A push-car kit on a 10 mm grid needs one straight bar for three jobs: front cross member, rear cross member and upright mast.

- Distances are from the first joint's centre, all on one line.
- Cross members: side frames join at 0 and 100; the front one also carries the mast's feet at 50 and 70.
- Mast: feet at 0, stay at 30, lever pivot at 40, extension plates at 60 and 100, some from both faces.
- Fixed joints use round pegs, 7.67 mm at the root, tapering 1° a side, 5 mm long.
- The pivot pin is 7.2 mm and passes through. Its 8.1 mm collar enters the near face by 0.8 mm; its 8.0 mm barbs need a shoulder within 0.9 mm of the far face.
- The neighbours leave 10 mm of thickness.
- Worst load: 0.75 N·m bending the mast lengthwise to the car.
- Useful in other builds on the grid.
- 90,000 a year.

All the joints fall on a 10 mm pitch between 0 and 100, so one bar with eleven holes does all three jobs and needs one mould. It is 110 × 10 × 10 mm, in ABS, which is stiff and lets the pegs grip.

Each hole is 7.6 mm at the face and narrows by 1° to the middle, the same taper as the pegs, so they grip with 0.07 mm. Core pins from both mould halves meet there. Both mouths open to 8.2 mm for 0.9 mm, which takes the pin's collar on one side and its barbs on the other.

Bending is worst across a hole. Even counting the mouth's width right through, 750 N·mm gives about 11 MPa, against some 40 for ABS.

Solid plastic between the holes would sink, so triangular pockets from both faces leave a 1.6 mm web. The sides have 0.6° of draft from the middle.

CAD program (FreeCAD, mm):

```python
"""Long rod, along x. The origin is the middle of the bar, so the first joint, from which the brief measures, is at x = -50."""

import FreeCAD as App
import Part
from FreeCAD import Vector
from math import radians, tan

PITCH = 10
DRAFT, FIT_DRAFT = 0.6, 1  # of walls, and of holes and pegs
HOLE = 7.6  # at the face; it narrows inward with the draft
MOUTH, MOUTH_DEPTH = 8.2, 0.9  # leaves a wall that the mould fills
POCKET = ((-1.9, 4), (0, 1.6), (1.9, 4))  # the triangle between two holes and an edge
POCKET_WEB = 1.6


def lean(depth, angle=DRAFT):
    return depth * tan(radians(angle))


def inset(points, distance):
    """The corners of a convex outline, with every side moved inward."""
    corners = []
    for i, point in enumerate(points):
        before = (point - points[i - 1]).normalize()
        after = (points[(i + 1) % len(points)] - point).normalize()
        corners.append(point + (after - before) * (distance / before.cross(after).Length))
    return corners


def tapered(points, z, height, angle):
    """A convex outline at z, extruded by height (down if negative) and narrowing with the draft."""
    start = [Vector(x, y, z) for x, y in points]
    end = [p + Vector(0, 0, height) for p in inset(start, lean(abs(height), angle))]
    wires = [Part.makePolygon(corners + corners[:1]) for corners in (start, end)]
    return Part.makeLoft(wires, True, True)


def section(*points):
    """Half a section through a round piece, as (radius, z)."""
    corners = [Vector(r, 0, z) for r, z in points]
    return Part.Face(Part.makePolygon(corners + corners[:1]))


def mirrored(*points):
    """The same for a piece that is alike above and below z = 0."""
    return section(*[(r, -z) for r, z in reversed(points) if z], *points)


def turned(profile):
    return profile.revolve(Vector(0, 0, 0), Vector(0, 0, 1), 360)


def hole_wall(depth):
    """The wall of a kit hole from its face inward, as (radius, depth)."""
    step = MOUTH_DEPTH + 0.2
    return [(MOUTH / 2 + lean(MOUTH_DEPTH, 2 * FIT_DRAFT), 0), (MOUTH / 2, MOUTH_DEPTH), (HOLE / 2 - lean(step, FIT_DRAFT), step), (HOLE / 2 - lean(depth, FIT_DRAFT), depth)]


def hole(thickness=PITCH):
    return turned(mirrored(*[(r, thickness / 2 - depth) for r, depth in reversed(hole_wall(thickness / 2))], (0, thickness / 2)))


def pockets(thickness=PITCH):
    """The four triangular pockets between two holes that lie along x."""
    pocket = tapered(POCKET, thickness / 2, -(thickness - POCKET_WEB) / 2, FIT_DRAFT)
    pair = [pocket, pocket.mirror(Vector(0, 0, 0), Vector(0, 0, 1))]
    return pair + [p.mirror(Vector(0, 0, 0), Vector(0, 1, 0)) for p in pair]


holes = 11
thickness = PITCH

x, y = holes * PITCH / 2, PITCH / 2
rectangle = ((-x, -y), (x, -y), (x, y), (-x, y))
upper = tapered(rectangle, 0, thickness / 2, DRAFT)
lower = tapered(rectangle, 0, -thickness / 2, DRAFT)
piece = upper.fuse(lower).removeSplitter()

kit_hole = hole(thickness)
cutters = [kit_hole.translated(Vector((i - (holes - 1) / 2) * PITCH, 0, 0)) for i in range(holes)]
for pocket in pockets(thickness):
    cutters += [pocket.translated(Vector((i - (holes - 2) / 2) * PITCH, 0, 0)) for i in range(holes - 1)]

result = piece.cut(cutters)
Part.show(result)
```
